The deep side of a 220 V, 63 A transfer switch's case houses coils and control board and may reach 25 mm out from its seam, a pole's middle plane. In depth/height (mm from the case's back at shaft height), three M5 terminals lie half in it, with bar backs at 15.6/53.4, 41.6/41.1 and 41.6/-41.1, 2.5 mm rivets and the next layer's 4.2×4 spigots at 10.5/43, 27.7/41.3, 56.4/±32.8, 30/-43.2 and 9/-40.8, and an 8 mm crank hub at 29.6/0. The next layer's back, 5.2 to 6.9 mm deep, laps 3.8 mm past the seam, and arc gas leaves through the bottom at depths of 13.6, 16.4 and 19.2 mm. It must hold down a partition 8 mm from the seam, the board 11.7 out at 43/±38 and 50.6/-14.6, and two yokes 18.2 to 18.5 out at 9/±11.8, 9/±35.2, 27.8/±11.8 and 27.8/±35.2, whose ends at height ±37.2 the plunger can strike outward; a cap covers the front to ±22.5, rail sliders move 6.5 mm behind, screws take 2 N m, and 100,000 a year work at up to 40 °C.

Closing the case should also hold down the pieces inside, so that coils, board and partition need no screws. The part is therefore a deep tray with pillars, injection moulded in flame-retardant PA6 because it encloses mains parts.

Pillars 3.2 mm across stop 18.45 mm from the seam, just over the yokes, which leaves room for a thick stack of laminations. Three 4.2 mm pillars reach the board, and ribs back the partition behind the terminals. A plunger that overruns would drive a yoke endwise, so a buttress with two ribs stands about 0.1 mm from each yoke's end.

A draft of 0.5° lets the tray leave the mould; over its 22.3 mm inside depth that costs only 0.19 mm a side. Terminal openings are halves cut from the seam, so they need no slides. At 15.6/53.4 the opening runs out through the top and leaves the end of a live bar bare, so the case is finger-safe from the front only and must stand behind a panel that bares just its 45 mm nose. A ring on the floor bears the crank hub, and the back edge forms one side of the sliders' channels, with their notches and stops.

The part in CadQuery (millimetres):

```python
"""Shell, drawn flat: x is the depth from the case's back, y the height above the shaft, and z runs outward, with the seam at z = 2."""

import cadquery as cq
from math import radians, sqrt, tan

DRAFT, WALL, RIB = 0.5, 1.7, 1.5
HALF = 26  # half the width
NEUTRAL = 2
BACK_SEAM = 5.8
DECK = 10
INSIDE = HALF - WALL
BOTTOM, TOP, END, STEP = -45.8, 59.2, 47.8, 60.2
STEP_FACE, FACE, SHOULDER = 32.4, 58.4, 60
NOSE, NOSE_EDGE, CROWN, CAP_WALL = 22.5, 67.3, 71.7, 1.6  # DIN 43880 nose, 45 high
RAIL_FLOOR, RAIL_LOW, RAIL, RAIL_SLOT = 5.2, -18.7, 35.2, 1.3  # IEC 60715 hat rail, 35 x 7.5
RAIL_HIGH, HOOK, BACK_WALL = RAIL_LOW + RAIL, 14.4, 2
RIVETS = [(10.5, 43), (27.7, 41.3), (56.4, 32.8), (56.4, -32.8), (30, -43.2), (9, -40.8)]
RIVET_D, RIVET_SEAT, BOSS = 2.5, 1.3, 5.6
SPIGOT, SPIGOT_L = 4.2, 4  # gives 5.5 of creepage from live metal to the rivets
PIPS = [(-22.5, 7.6), (-10.3, 7.6), (22, 7.6), (-10.3, -12.8), (22, -12.8)]
SLIDER_L = 36
SLIDER_PLATE = 1.9
SLIDER_BACK = 0.3
SLIDER_OUT = 7
SLIDER_TRAVEL = 6.5
GUIDE_W = 21.2
GUIDE_T = 1.4
TAIL_GUIDE = (9, 14.4)
NOSE_GUIDE = (30.4, 32.7)
SLIDERS = [(BOTTOM - SLIDER_OUT, 1), (TOP + SLIDER_OUT, -1)]  # tail, and the way the nose points
BAR_W = 9.2
BAR_T = 2
BAR_TONGUE = 8
BAR_TAB = 6.4
SCREW_L = 9.5
SCREW_HIGH = 2.6
SCREW_HOLE = 6.6
BAR_DEPTH, POCKET, TAB_SKIN = 16.8, 5, 0.7
LIP = BAR_DEPTH - BAR_T - SCREW_L - SCREW_HIGH - 0.15  # wall over the live heads; a test finger enters the hole by 1.75
SOURCE_1, SOURCE_2, LOAD = (FACE - BAR_DEPTH, 41.1, 1), (STEP_FACE - BAR_DEPTH, 53.4, 1), (FACE - BAR_DEPTH, -41.1, -1)
TERMINALS = (SOURCE_1, SOURCE_2, LOAD)
CAGE_W = 12
CAGE_T = 1.6
CAGE_OPEN = 7
AXIS = (SOURCE_1[0] + SOURCE_2[0] + BAR_T) / 2
BAR_GAP = SOURCE_1[0] - AXIS
HUB = 8
COLLAR = 10.8
BEFORE = AXIS + BAR_GAP + BAR_T + 0.05 + RIB / 2  # a wall of the next layers, which backs the bars
ROOF = 40.5
VENTS = (13.6, 16.4, 19.2)
CORE_Y = 18.4
CORE_X = 17.15
CORE_T = 6
YOKE_AT = 10
YOKE_FRONT = 3.5
YOKE_BACK = 4
COIL_L = 17.5
BOBBIN_T = 0.8
BOBBIN_L = COIL_L + 2 * BOBBIN_T
STACK_PLAY = 0.3  # a stack of laminations may be so much thicker than its sheets
WRAP_T = 0.2
WINDOW_L = BOBBIN_L + 2 * WRAP_T + 0.2
YOKE_L = YOKE_FRONT + WINDOW_L + YOKE_BACK
YOKE_HOLES = [(u, v) for u in (-9.4, 9.4) for v in (YOKE_FRONT / 2, YOKE_L - YOKE_BACK / 2)]
YOKE_POSTS = [(CORE_Y + u, way * (YOKE_AT + v)) for u, v in YOKE_HOLES for way in (1, -1)]
CRANK_X = 20.4
BOARD_X = 12.1
BOARD_T = 1.6
BOARD_TOP = BOARD_X + BOARD_T
BOARD_PEGS = [(43, 38), (43, -38), (50.6, -14.6)]
LEAD_WAYS = {"J1": (55.2, 27.8), "J2": (23.8, 45), "J3": (55.2, -27.8)}


def narrowing(start, end, draft=DRAFT):
    """How far a drafted side moves inward between two levels."""
    return abs(end - start) * tan(radians(draft))


def rounded(corners, inset, level):
    """Draws a polygon less an inset; its corners are (x, y) or (x, y, radius), anticlockwise."""
    points = [cq.Vector(c[0], c[1]) for c in corners]
    sides = [(b - a).normalized() for a, b in zip(points, points[1:] + points[:1])]
    inward = [cq.Vector(-s.y, s.x) for s in sides]
    path = cq.Workplane("XY", origin=(0, 0, level))
    for i, (corner, point) in enumerate(zip(corners, points)):
        before, after = inward[i - 1], inward[i]
        shift = (before + after) * (1 / (1 + before.dot(after)))
        go = path.lineTo if i else path.moveTo
        if len(corner) == 3:
            centre, radius = point + shift * corner[2], corner[2] - inset
            a, b, c = [centre - n * radius for n in (before, (before + after).normalized(), after)]
            path = go(a.x, a.y).threePointArc((b.x, b.y), (c.x, c.y))
        else:
            p = point + shift * inset
            path = go(p.x, p.y)
    return path.close().val()


def drafted(corners, start, end):
    """Extrudes a polygon from one level to another, narrowing by the draft on the way."""
    wires = [rounded(corners, 0, start), rounded(corners, narrowing(start, end), end)]
    return cq.Workplane(obj=cq.Solid.makeLoft(wires, True))


def posts(points, d, start, end, draft=DRAFT):
    """Round posts or holes between two levels."""
    top = d / 2 - narrowing(start, end, draft)
    post = cq.Solid.makeCone(d / 2, top, abs(end - start), cq.Vector(0, 0, start), cq.Vector(0, 0, end - start))
    return cq.Workplane("XY").pushPoints(points).eachpoint(lambda loc: post.moved(loc))


def pad(u0, u1, v0, v1, start, end, draft=DRAFT):
    """A rectangular rib or slot between two levels."""
    plane = cq.Workplane("XY", origin=((u0 + u1) / 2, (v0 + v1) / 2, start))
    return plane.rect(abs(u1 - u0), abs(v1 - v0)).extrude(end - start, taper=draft)


def lug(u, v, d, foot, start, end, draft=DRAFT, turn=0):
    """A post that runs straight on into a wall: the one below it, unless turned."""
    wires = []
    for level, r in ((start, d / 2), (end, d / 2 - narrowing(start, end, draft))):
        path = cq.Workplane("XY", origin=(0, 0, level)).moveTo(r, 0).threePointArc((0, r), (-r, 0))
        wires.append(path.lineTo(-r, -r - foot).lineTo(r, -r - foot).close().val())
    return cq.Workplane(obj=cq.Solid.makeLoft(wires, True)).rotate((0, 0, 0), (0, 0, 1), turn).translate((u, v, 0))


def nose(inset, foot, start, end):
    """The nose, less an inset, with rounded corners."""
    half, edge, crown, corner = NOSE - inset, NOSE_EDGE - 0.65 * inset, CROWN - inset, 1 - inset / 3
    bow = ((crown - edge) ** 2 + half ** 2) / (2 * (crown - edge))  # radius of the front
    middle = crown - bow
    reach = sqrt((bow - corner) ** 2 - (half - corner) ** 2)
    wires = []
    for level, slim in ((start, 0), (end, narrowing(start, end))):
        side, scale = half - slim, (bow - slim) / (bow - corner)
        x, y = middle + reach * scale, (half - corner) * scale
        wires.append(
            cq.Workplane("XY", origin=(0, 0, level))
            .moveTo(foot, -side)
            .lineTo(middle + reach, -side)
            .tangentArcPoint((x, -y), relative=False)
            .threePointArc((crown - slim, 0), (x, y))
            .tangentArcPoint((middle + reach, side), relative=False)
            .lineTo(foot, side)
            .close()
            .val()
        )
    return cq.Workplane(obj=cq.Solid.makeLoft(wires, True))


def outline():
    front = [(44, END), (44.4, END + 1), (48.5, END + 1), (48.9, END), (FACE, END, 0.6), (FACE, 36), (SHOULDER, 32.5)]
    return [(0, BOTTOM, 0.5), (20.7, BOTTOM), (25.3, -END), *[(c[0], -c[1], *c[2:]) for c in front], *reversed(front),
            (STEP_FACE, END), (STEP_FACE, STEP, 0.8), (23, STEP), (21.7, STEP + 1.1), (17.4, STEP + 1.1), (15, TOP), (0, TOP, 0.5),
            (0, HOOK), (2.4, HOOK), (RAIL_FLOOR - RAIL_SLOT - 0.1, RAIL_HIGH - 0.9), (RAIL_FLOOR - RAIL_SLOT, RAIL_HIGH),
            (RAIL_FLOOR, RAIL_HIGH), (RAIL_FLOOR, RAIL_LOW), (0, RAIL_LOW - 2.4)]


def room():
    """The inside of the case, open toward the cap."""
    front = [(FACE - LIP, END - WALL), (FACE - LIP, 33.6), (SHOULDER - WALL, 31.5), (SHOULDER - WALL, NOSE + 0.1), (CROWN + 2, NOSE + 0.1)]
    back = RAIL_FLOOR + WALL
    return [(BACK_WALL, BOTTOM + WALL), (21, BOTTOM + WALL), (25.6, WALL - END), *[(u, -v) for u, v in front], *reversed(front),
            (STEP_FACE - LIP, END - WALL), (STEP_FACE - LIP, STEP - WALL), (20, STEP - WALL), (19, TOP - 1.3), (BACK_WALL, TOP - 1.3),
            (BACK_WALL, RAIL_HIGH + WALL), (back, RAIL_HIGH + WALL), (back, RAIL_LOW - 1), (BACK_WALL, RAIL_LOW - 3.3)]


def pole_openings():
    """Half of each terminal's openings, cut from the seam."""
    cuts = []
    for bar, screw, out in TERMINALS:
        wall, rib = (screw + out * 4, screw + out * 9), screw - out * POCKET
        cuts.append(pad(bar - CAGE_OPEN - 0.2, bar, *wall, NEUTRAL, NEUTRAL + CAGE_W / 2 - CAGE_T))  # wire mouth
        tab_end = out * (END - TAB_SKIN) if bar > AXIS else wall[1]  # the wall covers the short bars' ends
        cuts.append(pad(bar - 1, bar + BAR_T + 0.1, wall[0], tab_end, NEUTRAL, NEUTRAL + BAR_TAB / 2 + 0.1))
        cuts.append(pad(bar - 0.1, bar + BAR_T + 0.1, rib + out, rib - out * (RIB + 1), NEUTRAL, NEUTRAL + BAR_TONGUE / 2 + 0.1))
        hole = cq.Workplane("YZ", origin=(bar + BAR_DEPTH, screw, NEUTRAL)).circle(SCREW_HOLE / 2)
        cuts.append(hole.extrude(LIP + 0.5, both=True))
    bar, lead = SOURCE_2[0], LEAD_WAYS["J1"][1]
    cuts.append(pad(bar - 0.1, bar + BAR_T + 0.1, ROOF - 1, ROOF + RIB + 1, NEUTRAL, NEUTRAL + BAR_W / 2 + 0.1))
    cuts.append(pad(BEFORE - 1, BEFORE + 1, lead - 2, lead + 2, NEUTRAL, NEUTRAL + 2))  # a lead's way through that wall; it meets nothing in this part
    for u in VENTS:
        cuts.append(pad(u - 0.7, u + 0.7, BOTTOM - 2, BOTTOM + 3, NEUTRAL, NEUTRAL + 5))
    return cuts


def channel():
    """The wall of the slider channels on one side: two notches each, and grooves for the guides."""
    wall = [(8, 6), (9, 6), (9, 18.2), (10.7, 21.6), (10.7, 22.3), (9.35, 25.3), (10.85, 29.2), (9.4, 29.5), (9.4, 54), (8, 54)]
    groove = SLIDER_BACK + SLIDER_PLATE - 0.1
    cuts = []
    for tail, up in SLIDERS:
        cuts.append(cq.Workplane("YZ").polyline([(tail + up * v, u) for u, v in wall]).close().extrude(RAIL_FLOOR - 0.05))
        for v0, v1 in ((6, TAIL_GUIDE[1]), (NOSE_GUIDE[0] - SLIDER_TRAVEL, SLIDER_L)):
            cuts.append(pad(groove, groove + GUIDE_T + 0.3, tail + up * v0, tail + up * v1, 8, GUIDE_W / 2 + 0.2, 0))
    return cuts


def tray_blank():
    """The outside of the shell, with its air channel and two strip-length scales."""
    marks = [(50.7, first - 2.7 * i) for first in (45.6, -33.3) for i in range(5)]
    relief = (
        cq.Workplane("XY", origin=(0, 0, HALF - 0.3))
        .polyline([(14.8, -50), (46.8, -50), (46.8, -26.5), (FACE, -14.5), (FACE, 14.5), (46.8, 26.5), (46.8, 63), (14.8, 63),
                   (14.8, 32), (11.3, 20), (11.3, -20), (14.8, -32)])
        .close()
        .pushPoints(marks[::5])
        .rect(4, 0.5)
        .pushPoints(marks[1:5] + marks[6:])
        .rect(2, 0.5)
        .extrude(0.3)
    )
    blank = drafted(outline(), NEUTRAL, HALF).union(nose(CAP_WALL + 0.1, SHOULDER - 1, NEUTRAL, HALF))
    return blank.cut(relief).cut(posts(RIVETS, 4.2, HALF, HALF - RIVET_SEAT))


def side_wall():
    """A tray with rivet bosses; the lowest two run into the bottom wall."""
    tray = tray_blank().cut(drafted(room(), NEUTRAL, INSIDE))
    tray = tray.union(posts(RIVETS[:-2], BOSS, NEUTRAL, INSIDE, -DRAFT))
    for u, v in RIVETS[-2:]:
        tray = tray.union(lug(u, v, BOSS, 0.9, NEUTRAL, INSIDE, -DRAFT))
    tray = tray.cut(posts(RIVETS, RIVET_D + 0.2, HALF - RIVET_SEAT, NEUTRAL, -DRAFT))
    return tray.cut(posts(RIVETS, SPIGOT + 0.15, NEUTRAL, NEUTRAL + SPIGOT_L + 0.2))


shell = side_wall()
shell = shell.cut(pad(-1, RAIL_FLOOR - 0.05, -70, 70, 8.5, NEUTRAL, -DRAFT))
lap = pad(-1, RAIL_FLOOR + WALL + 0.1, -70, 70, BACK_SEAM + 0.05, NEUTRAL, -DRAFT)
shell = shell.cut(lap.cut(lug(*RIVETS[-1], BOSS + 0.15, 0.9, BACK_SEAM + 0.05, NEUTRAL)))

for tail, up in SLIDERS:  # stops for the sliders' guides
    for stop in (TAIL_GUIDE[1] - 0.1, NOSE_GUIDE[0] - SLIDER_TRAVEL - RIB):
        shell = shell.union(pad(BACK_WALL - 0.5, RAIL_FLOOR - 0.3, tail + up * stop, tail + up * (stop + RIB + 0.1), INSIDE, 8.6))
for opening in channel() + pole_openings():
    shell = shell.cut(opening)

# pillars hold the yokes down; two run into the back wall
pillar_end = CORE_X + CORE_T / 2 + STACK_PLAY
shell = shell.union(posts(YOKE_POSTS[2:], 3.2, INSIDE, pillar_end))
for u, v in YOKE_POSTS[:2]:
    shell = shell.union(lug(u, v, 3.2, u - 1.6 - (RAIL_FLOOR + 1), INSIDE, pillar_end, turn=-90))

ribs, yoke = (CORE_Y - 2, CORE_Y + 2.5), YOKE_AT + YOKE_L + 0.05
for way, wall in ((1, SOURCE_2[1] - POCKET), (-1, BOTTOM + 1.2)):  # buttresses take the plunger's blow
    buttress = pad(ribs[0] - 1.5, ribs[1] + 1.5, way * yoke, way * (yoke + RIB), INSIDE, CORE_X - CORE_T / 2)
    for u in ribs:
        buttress = buttress.union(pad(u - RIB / 2, u + RIB / 2, way * yoke, wall, INSIDE, CORE_X - CORE_T / 2))
    shell = shell.union(buttress)

# these ribs and the board's pillars back the partition behind the terminals
for u in ribs:
    shell = shell.union(pad(u - 0.9, u + 0.9, SOURCE_2[1] - POCKET - RIB, TOP - 0.8, INSIDE, DECK))
for u, way in [(LOAD[0] + u, way) for u in (-3, 2, 7) for way in (1, -1)]:
    shell = shell.union(pad(u - RIB / 2, u + RIB / 2, way * (END - WALL - 1.3), way * (END - 1), INSIDE, DECK))

shell = shell.union(posts(BOARD_PEGS, 4.2, INSIDE, BOARD_TOP))  # hold the board down
bearing = posts([(AXIS, 0)], COLLAR, INSIDE, CRANK_X + 2.2)  # crank bearing
shell = shell.union(bearing.cut(posts([(AXIS, 0)], HUB + 0.15, INSIDE, CRANK_X + 2.2, -DRAFT)))

for x, v in PIPS:  # small pips on the floor of the rail recess
    if x > 0:
        pip = cq.Workplane("YZ", origin=(RAIL_FLOOR + narrowing(NEUTRAL, x) + 0.35, v, x)).circle(0.7)
        shell = shell.union(pip.extrude(0.5, both=True))

result = shell
```
